A depth camera looks out through the painted nose of an outdoor robot. It needs a pane that keeps out rain and doesn't disturb its view.

- Opening in the nose: 91 x 26 mm. Around it lies a flat, square-cornered recess of 99.2 x 34.2 mm, about 2.5 mm deep.
- The camera's front stands 1.6 mm behind the recess floor. Its four lenses, 9 mm each, are spread over 72 mm and use visible and near-infrared light.
- The pane goes in from outside and must not stand proud of the nose.
- It has to seal for good, though the nose is printed in nylon (PA12), in two halves that meet in the middle of the opening.
- One in each robot, 30 a year.

Clear acrylic passes both visible and near-infrared light, and a laser cuts it with a clean edge, so no tool is needed.

The pane is a plain 98.4 x 33.4 mm rectangle. That leaves 0.4 mm of play all round in the recess, for the glue to fill. With 0.1 mm all round, a pane of 99 x 34 mm would be too tight to be sure that it drops in: a printed recess of this length can come out 0.3 mm short, and paint can take 0.1 mm more on each wall, together 0.5 mm against 0.2 mm of play. The smaller pane has 0.8 mm, so 0.3 mm is left even then. It overlaps the opening by 3.7 mm on every side, which gives a continuous band of glue on both halves of the nose.

At 1.5 mm thick it sits about a millimetre below the surface, where it is less easily scratched. It stays flat and without any hole or step, since any curve in front of the lenses would bend the two stereo views differently. The corners are rounded by 1 mm, so they clear any paint left in the corners of the recess.

CAD program (CadQuery, mm):

```python
"""Depth window."""

import cadquery as cq

PANE_T = 1.5
DEPTH_PANE = (98.4, 33.4)  # 0.4 of play all round in the recess, for print, paint and glue


result = (
    cq.Workplane("XY")
    .rect(*DEPTH_PANE)
    .extrude(PANE_T)
    .edges("|Z")
    .fillet(1)
)
```
